- Holds the hard valve ring of a glue gun near its outlet, and must hold it with the outlet tip removed.
- Datum: front face of the nozzle tube, depths rearward.
- Tube: M14x1 thread to 9.5 mm, smooth 12 mm bore to a floor at 25.3 mm, 8 mm glue bore beyond.
- Tip: 9 mm spigot with an O-ring, reaching 6.5 mm deep.
- Bought carbide ring: 7 mm outside, 4 mm long, 2.5 mm bore, front face at 15 mm.
- Needle guide: 9 mm outside, 6 mm long, directly behind the ring and in line with it.
- Forces toward the outlet: 1,650 N from the needle, and glue at 315 bar.
- Changed by hand tool through the tube's front end.
- Glue at 60 °C; 400 pieces a year.

Glue on the 12 mm bore pushes with 3.6 kN and the needle adds 1.65 kN, so at most about 5.2 kN wants to drive this piece out of the tube. Eight millimetres of M14x1 carry that at roughly 30 MPa in shear, with no help from the tip.

The ring is pressed in from the rear onto a shoulder, so needle and glue press it home. Its 6.98 mm pocket grips it by 0.02 mm. I chose 420 stainless because it expands less than 303 and loosens less on carbide when hot. The outside, the ring's pocket and the guide's seat are turned in one chucking, which keeps the ball in line with its cone.

In front, a 9 mm mouth receives the tip's spigot. Behind it a hexagon socket for a 5 mm key is broached 4 mm deep. An O-ring on the 11.96 mm shank keeps glue from the thread, and the shank's end stops on the tube's floor.

The model, in FreeCAD:

```python
"""Seat.

z runs rearward from the seat's own front face, which lies 0.3 mm behind the front face of the nozzle tube.
"""

import math

import FreeCAD as App
import Part
from FreeCAD import Vector

SEAT_THREAD = (14, 1)
GROOVE_W = 2
GROOVE_DEPTH = 1.2
SLIP = 0.04  # off the shaft in a sliding fit
END_PLAY = 0.3  # behind what is trapped in a bore, so that the joint faces close first
LEAD_IN = 0.5
BODY = 65
EDGE = 0.4
TIP_SPIGOT_D = 9
TIP_SPIGOT_L = 6.5
TIP_BORE = 3
NOSE_BORE = 12
SEAT_L, SEAT_THREAD_L, SEAT_GROOVE, SEAT_KEY, SEAT_KEY_L = 25, 8, 15.5, 5, 4
SEAT_RING_L = 4
SEAT_RING_TIGHT = 6.98
GUIDE_D = 9
GUIDE_L = 6
SEAT_RING_Z = SEAT_L - GUIDE_L - END_PLAY - SEAT_RING_L
UP = Vector(0, 0, 1)
DOWN = Vector(0, 0, -1)


def holes(shape, way, points, steps, mouth=0):
    """Stepped holes in the face that looks along way; mouth is their chamfer."""
    for at in points:
        for d, depth in steps:
            shape = shape.cut(Part.makeCylinder(d / 2, depth, at, -way))
        if mouth:
            r = steps[0][0] / 2
            shape = shape.cut(Part.makeCone(r + mouth, r, mouth, at, -way))
    return shape


def half_section(points):
    """The outline (radius, z) of a turned piece."""
    corners = [Vector(r, 0, z) for r, z in points]
    return Part.Face(Part.makePolygon(corners + corners[:1]))


def turned(points):
    return half_section(points).revolve(Vector(0, 0, 0), UP, 360)


def groove(shape, z, root_d, width=GROOVE_W):
    """A groove round a turned piece."""
    return shape.cut(turned([(root_d / 2, z - width / 2), (BODY, z - width / 2), (BODY, z + width / 2), (root_d / 2, z + width / 2)]))


def hexagon(across, z=0):
    """A hexagon at height z."""
    r = across / 2 / math.cos(math.radians(30))
    corners = [Vector(r * math.cos(math.radians(60 * i)), r * math.sin(math.radians(60 * i)), z) for i in range(6)]
    return Part.Face(Part.makePolygon(corners + corners[:1]))


def shaft_r(d):
    return (d - SLIP) / 2


def ring_root(bore):
    """The groove's root diameter for an O-ring that seals in that bore."""
    return bore - 2 * GROOVE_DEPTH


SEAT_R, SEAT_THREAD_R = shaft_r(NOSE_BORE), SEAT_THREAD[0] / 2
SEAT_FRONT = [(SEAT_THREAD_R - 0.8, 0), (SEAT_THREAD_R, 0.8)]
SEAT_REAR = [(SEAT_THREAD_R, SEAT_THREAD_L - 0.8), (SEAT_THREAD_R - 0.8, SEAT_THREAD_L), (SEAT_R, SEAT_THREAD_L), (SEAT_R, SEAT_L - EDGE), (SEAT_R - EDGE, SEAT_L)]
SEAT_SOCKET, SEAT_KEY_HOLE = SEAT_KEY + 0.05, TIP_SPIGOT_L + SEAT_KEY_L + 1

# Screwed home on the floor of the tube's nose, so that the gun stays shut with its tip off; its thread lets it in one way only
part = turned([(0, 0), *SEAT_FRONT, *SEAT_REAR, (0, SEAT_L)])
part = groove(part, SEAT_GROOVE, ring_root(NOSE_BORE))
# In front the tip's spigot, and a socket for an ISO 2936 key
part = holes(part, DOWN, [Vector(0, 0, 0)], [(TIP_SPIGOT_D, TIP_SPIGOT_L), (SEAT_KEY, SEAT_KEY_HOLE), (TIP_BORE, SEAT_L)], LEAD_IN)
part = part.cut(hexagon(SEAT_SOCKET, TIP_SPIGOT_L).extrude(Vector(0, 0, SEAT_KEY_L)))
# Behind, the carbide ring, which needle and adhesive push onto its shoulder, and the guide that shuts it in
part = holes(part, UP, [Vector(0, 0, SEAT_L)], [(GUIDE_D, GUIDE_L)], 0.3)
part = holes(part, UP, [Vector(0, 0, SEAT_L - GUIDE_L)], [(SEAT_RING_TIGHT, SEAT_L - GUIDE_L - SEAT_RING_Z)], 0.3)

result = part
Part.show(result)
```
